This is the fixed foot of a floor-mounted welding robot, 300 a year, for dusty workshops. Measure from the floor (z = 0) and the upright turning axis, with x toward the rear.

A reducer stands at z = 200 on a 160 mm pilot, held from below by twelve M10 screws on a 125 circle; its body, up to 222 across, reaches z = 258, where a turning ring of radius 173 begins. A fixed cable tube needs a 50 mm seat on the axis and four M5 threads on a 68 circle below. At x = 288 a plate with the plugs closes the rear on six M5 screws, at y = ±83 and z = 38, 128 and 218. A stop block, 32 × 54, stands at x = 199 and takes 6.3 kN sideways at z = 266; two M10 screws at y = ±14 hold it from below.

A sheet cover, 324 across, closes the bottom on six M5 screws on a 308 circle. The reducer's spent grease leaves through an M8 thread in the deck at y = 70, and a hose leads it to an M12 outlet in the drum's +y side at z = 128. An earth lead ends at an M4 screw under the deck, at x = 74. A 4 mm gauge sets the axis's zero by a notch in the turning ring's underside, on the +y side.

The arm applies 2 kN m of overturning and 1.2 kN m of twist. The foot must stay within a 450 mm square, take M16 floor anchors, and let a crane lift the 180 kg robot.

The base needs stiffness, room for cables and access to the reducer's screws from below. Grey iron, sand cast with a core, gives all this in one piece, and weight this low does no harm.

The drum has 8 mm walls and rises round the reducer to z = 256, 2 mm under the turning ring. Its deck is 18 thick inside the pilot. Twelve M10 screws at 25 kN hold 12 × 25,000 × 0.15 × 0.0625 = 2.8 kN m against the 1.2 kN m twist. A 287 mm floor opening lets a hand and a key reach them.

The foot is 400 square on the floor, inside the 450. The rear box hangs out past it to x = 288, from 19 mm above the floor, and makes the whole base 487 mm long. Four 18 mm anchor holes stand at x = ±174 and y = ±131, so overturning across the diagonal pulls the worst one with 2,000 / 4 × √(1/0.174² + 1/0.131²) = 4,800 N. Four M16 threads beside them take eyebolts.

The stop block sits in a 5 mm pocket over a 24 mm deep boss that ties the rear box's roof to the drum. Only seats, pads, the joint faces below and on top, a notch for the zero gauge and the side where the runner was cut off are milled. The core forms the rear face, which stays as cast, so the plate there is laid on liquid gasket to keep dust out.

The part in FreeCAD (millimetres):

```python
"""Base."""

import math

import FreeCAD as App
import Part
from FreeCAD import Vector

STOCK = 3  # machining stock on castings
LEAD_IN = 0.6  # chamfer at the mouth of a seat
WIDE_FIT = 0.1
PITCH = {4: 0.7, 5: 0.8}
CLEARANCE = {10: 11}
NOTCH, NOTCH_DEEP = 4, 3  # at an axis's zero a gauge of this width drops into a notch, or a pin hole, of both its links


def point(axis, level, a=0, b=0):
    return Vector(*{"X": (level, a, b), "Y": (a, level, b), "Z": (a, b, level)}[axis[-1]])


def sign(up):
    return -1 if up[0] == "-" else 1


def polar(radius, angle):
    return radius * math.cos(math.radians(angle)), radius * math.sin(math.radians(angle))


def bolt_circle(diameter, count, start=0):
    return [polar(diameter / 2, start + 360 * k / count) for k in range(count)]


def rectangle(a0, b0, a1, b1, radius=0):
    return [(a0, b0, radius), (a1, b0, radius), (a1, b1, radius), (a0, b1, radius)]


def square(side, radius=0):
    return rectangle(-side / 2, -side / 2, side / 2, side / 2, radius)


def turns(corners):
    """For each corner: its place, its radius, the way in, the way out and the angle that the outline turns by."""
    spots = [complex(*c[:2]) for c in corners]
    for k, c in enumerate(corners):
        into, out = spots[k] - spots[k - 1], spots[(k + 1) % len(spots)] - spots[k]
        into, out = into / abs(into), out / abs(out)
        yield spots[k], c[2] if len(c) > 2 else 0, into, out, math.atan2((out / into).imag, (out / into).real)


def inset(corners, distance):
    """The outline moved inward."""
    hand = math.copysign(1, sum(t[4] for t in turns(corners)))
    moved = []
    for spot, radius, into, out, angle in turns(corners):
        spot += hand * distance * 1j * (into + out) / (1 + math.cos(angle))
        moved.append((spot.real, spot.imag, radius and max(radius - distance * math.copysign(1, angle * hand), 1)))
    return moved


def wire_through(corners, place):
    """The lines and arcs of an outline; place gives the 3D point of each of its points."""
    bends = []
    for spot, radius, into, out, angle in turns(corners):
        leg = radius * math.tan(abs(angle) / 2)
        start, end = spot - leg * into, spot + leg * out
        centre = start + 1j * into * math.copysign(radius, angle)
        middle = centre + (start - centre) * complex(math.cos(angle / 2), math.sin(angle / 2))
        bends.append((start, middle, end))
    edges = []
    for bend, following in zip(bends, bends[1:] + bends[:1]):
        start, middle, end = [place(p.real, p.imag) for p in bend]
        if abs(bend[2] - bend[0]) > 1e-6:
            edges.append(Part.Arc(start, middle, end).toShape())
        if abs(following[0] - bend[2]) > 1e-6:
            edges.append(Part.LineSegment(end, place(following[0].real, following[0].imag)).toShape())
    return Part.Wire(edges)


def sketch(axis, level, corners):
    return wire_through(corners, lambda a, b: point(axis, level, a, b))


def prism(axis, corners, start, end):
    """An outline extruded between two levels."""
    return Part.Face(sketch(axis, start, corners)).extrude(point(axis, end - start))


def slab(corners, levels):
    """An outline lofted through (level, inset) pairs, which give it draft and chamfers."""
    return Part.makeLoft([sketch("Z", level, inset(corners, step)) for level, step in levels], True, True)


def revolved(axis, profile, centre=(0, 0)):
    """A profile of corners (radius, level) revolved about an axis through centre."""
    half = Part.Face(wire_through(profile, lambda r, level: point(axis, level, centre[0] + r, centre[1])))
    return half.revolve(point(axis, 0, *centre), point(axis, 1), 360)


def holes(up, level, at, d, depth, kind="through"):
    """Holes drilled into a face that looks along up. kind: through, tapped or tapped through."""
    r = d / 2
    profile = [(0, 0), (r, 0), (r, -depth)]
    if kind == "tapped":
        core = round(d - PITCH[d] + 0.01, 1) / 2
        drilled = depth + 3 * PITCH[d]
        profile += [(core, -depth), (core, -drilled), (0, -drilled - core * math.tan(math.radians(20)))]
    else:
        profile.append((0, -depth))
    profile = [(radius, level + sign(up) * h) for radius, h in profile]
    return Part.makeCompound([revolved(up, profile, centre) for centre in at])


def bore(up, top, floor, d, fit=True):
    """A round seat cut from top to floor; a fit has a lead-in."""
    r = d / 2
    mouth = [(r, top - sign(up) * LEAD_IN), (r + LEAD_IN, top)] if fit else [(r, top)]
    return revolved(up, [(0, floor), (r, floor), *mouth, (0, top)])


def pocket(up, top, floor, corners):
    """An outline cleared from top to floor."""
    return prism(up, corners, floor, top)


def faced(shape, up, level):
    """Takes off the stock that stands beyond a machined face."""
    return shape.cut(prism(up, square(3000), level, level + sign(up) * 40))


REDUCER_OUTPUT, REDUCER_OUTPUT_CIRCLE = 160, 125  # hollow, size 50
REDUCER_DRAIN_AT = polar(REDUCER_OUTPUT / 2 - 10, -90)
FOOT, FOOT_CORNER, FOOT_HIGH = 400, 38, 23
BASE_PARTING, GATE_FLAT = 19, 0.6  # the side that the runner is cut from is skimmed
DRUM, DRUM_TOP, BASE_WALL = 172, 256, 8  # radius at the top, height, wall
BOX_HALF, BOX_END, BOX_TOP = 100, 288, 238
DECK = 200  # the face that reducer 1 stands on
DECK_UNDER = DECK - 18
LEDGE = 10  # seat of the bottom cover
FLOOR_OPENING = 144
WINDOW = rectangle(-74, 44, 74, 212, 12)  # behind the connector plate
ANCHOR_FAR, ANCHOR_NEAR = 174, 131
ANCHORS, EYES = ([(i * a, j * b) for i in (1, -1) for j in (1, -1)] for a, b in ((ANCHOR_FAR, ANCHOR_NEAR), (ANCHOR_NEAR, ANCHOR_FAR)))
BUFFER_AT = 199
BUFFER = (32, 54)
BUFFER_SUNK, BUFFER_BOSS = 5, 24  # the buffer is let into a boss that ties the box's roof to the drum
BUFFER_FLOOR = BOX_TOP - BUFFER_SUNK
CABLE_TUBE = 45
ANCHOR_HOLES = holes("-Z", 0, ANCHORS, 18, FOOT_HIGH)
EYE_TAPS = holes("-Z", 0, EYES, 16, FOOT_HIGH, "tapped through")  # the folded robot is lifted by four M16 eyebolts here
BASE_LEDGE = bore("-Z", -STOCK, LEDGE, 328, fit=False)
BASE_UNDERSIDE = bore("-Z", DECK_UNDER - STOCK, DECK_UNDER, 164, fit=False)
BASE_TUBE_SEAT = bore("-Z", DECK_UNDER, DECK + 1, CABLE_TUBE + 5)
DECK_HOLES = holes("-Z", DECK_UNDER, bolt_circle(REDUCER_OUTPUT_CIRCLE, 12, 15), CLEARANCE[10], DECK - DECK_UNDER)
TUBE_TAPS = holes("-Z", DECK_UNDER, bolt_circle(68, 4, 45), 5, 10, "tapped")
LEDGE_TAPS = holes("-Z", LEDGE, bolt_circle(308, 6, 30), 5, 10, "tapped")
BASE_PAD_TOP = DECK + 4 + STOCK
BASE_PAD = bore("+Z", BASE_PAD_TOP, DECK + 4, 184, fit=False)
BASE_PILOT = bore("+Z", DECK + 4, DECK, REDUCER_OUTPUT)
BUFFER_SEAT_OUTLINE = rectangle(177, -38, 222, 38, 10)
BUFFER_SEAT = pocket("+Z", BOX_TOP + STOCK, BOX_TOP, BUFFER_SEAT_OUTLINE)
BUFFER_BLOCK = rectangle(BUFFER_AT - BUFFER[0] / 2, -BUFFER[1] / 2, BUFFER_AT + BUFFER[0] / 2, BUFFER[1] / 2, 4)
BUFFER_POCKET = pocket("+Z", BOX_TOP, BUFFER_FLOOR, inset(BUFFER_BLOCK, -WIDE_FIT))
BUFFER_HOLES = holes("+Z", BUFFER_FLOOR, [(BUFFER_AT, y) for y in (-14, 14)], CLEARANCE[10], BUFFER_BOSS)
BASE_NOTCH = pocket("+Z", DRUM_TOP, DRUM_TOP - NOTCH_DEEP, rectangle(-NOTCH / 2, DRUM - 12, NOTCH / 2, DRUM + 8, NOTCH / 2))
DECK_DRAIN = holes("-Z", DECK_UNDER, [(REDUCER_DRAIN_AT[0], -REDUCER_DRAIN_AT[1])], 8, DECK - DECK_UNDER, "tapped through")
OUTLET_TAP = holes("+Y", DRUM + 3, [(0, 128)], 12, BASE_WALL + 2, "tapped through")
EARTH_TAP = holes("-Z", DECK_UNDER, [(74, 0)], 4, 8, "tapped")  # on the bare, machined face
WINDOW_TAPS = holes("+X", BOX_END, [(y, z) for y in (-83, 83) for z in (38, 128, 218)], 5, 10, "tapped")

# casting
body = slab(square(FOOT, FOOT_CORNER), [(4, 0.4), (BASE_PARTING, 0), (FOOT_HIGH - 2, 1.6)])
for turn in (0, 90, 180, 270):  # a pad under and on each corner
    for inner, levels in ((62, [(-STOCK, 1), (6, 0.7)]), (96, [(BASE_PARTING, 1.9), (FOOT_HIGH, 3.4)])):
        pad = [(inner, inner, 8), (FOOT / 2, inner, 8), (FOOT / 2, FOOT / 2, FOOT_CORNER), (inner, FOOT / 2, 8)]
        body = body.fuse(slab(pad, levels).rotated(Vector(0, 0, 0), Vector(0, 0, 1), turn))
for at in ANCHORS + EYES:
    body = body.cut(revolved("Z", [(0, FOOT_HIGH - 1.5), (18, FOOT_HIGH - 1.5), (20, FOOT_HIGH + 0.5), (0, FOOT_HIGH + 0.5)], at))
top = DRUM_TOP + STOCK
body = body.fuse(revolved("Z", [(0, BASE_PARTING), (DRUM + 15, BASE_PARTING), (DRUM + 14, FOOT_HIGH - 1), (DRUM + 4.6, FOOT_HIGH - 0.5, 8), (DRUM, top), (0, top)]))
body = body.fuse(slab(rectangle(120, -BOX_HALF, BOX_END + 12, BOX_HALF, 4), [(BASE_PARTING, 0), (BOX_TOP - 3, 3.9), (BOX_TOP, 5.5)]))
body = faced(body, "+X", BOX_END)  # the core forms this face
body = body.fuse(slab(inset(BUFFER_SEAT_OUTLINE, 3), [(BOX_TOP - 1, 0), (BOX_TOP + 2, 1)]))
inner = DRUM - BASE_WALL
body = body.cut(revolved("Z", [(0, BASE_PAD_TOP), (88, BASE_PAD_TOP), (94, DECK + 5), (inner - 2.2, DECK - 2, 5), (inner, top + 1), (0, top + 1)]))

# core
roof = DECK - 16
core = slab(rectangle(120, BASE_WALL - BOX_HALF, BOX_END - 16, BOX_HALF - BASE_WALL, 6), [(BASE_PARTING + BASE_WALL, 0), (BOX_TOP - BASE_WALL, 4.2)])
core = core.cut(slab(rectangle(150, -40, 228, 40, 12), [(BUFFER_FLOOR - BUFFER_BOSS, 0), (BOX_TOP, -22)]))
drum = Part.makeCylinder(DRUM + 1.5, DRUM_TOP - (roof - 22), Vector(0, 0, roof - 22))
core = core.cut(drum.rotated(Vector(0, 0, 0), Vector(0, 0, 1), 180))  # turned to keep its seam out of the box
core = core.fuse(revolved("Z", [(0, -30), (FLOOR_OPENING - 2, -30), (FLOOR_OPENING, BASE_PARTING), (FLOOR_OPENING, 27), (inner + 4.6, 30, 5), (inner + 1.5, roof, 5),
                                (82, roof, 3), (78, DECK_UNDER - STOCK), (0, DECK_UNDER - STOCK)]))
core = core.fuse(prism("X", WINDOW, BOX_END - 20, BOX_END + 12))

# machining
base = body.cut(core)
base = faced(base, "-Z", 0)
base = faced(base, "+Z", DRUM_TOP)
base = faced(base, "-X", GATE_FLAT - FOOT / 2)
for tool in (BASE_LEDGE, BASE_UNDERSIDE, BASE_TUBE_SEAT, BASE_PAD, BASE_PILOT, BUFFER_SEAT, BUFFER_POCKET, BASE_NOTCH,
             ANCHOR_HOLES, EYE_TAPS, DECK_HOLES, DECK_DRAIN, OUTLET_TAP, TUBE_TAPS, LEDGE_TAPS, BUFFER_HOLES, EARTH_TAP, WINDOW_TAPS):
    base = base.cut(tool)

result = base.removeSplitter()
Part.show(result)
```
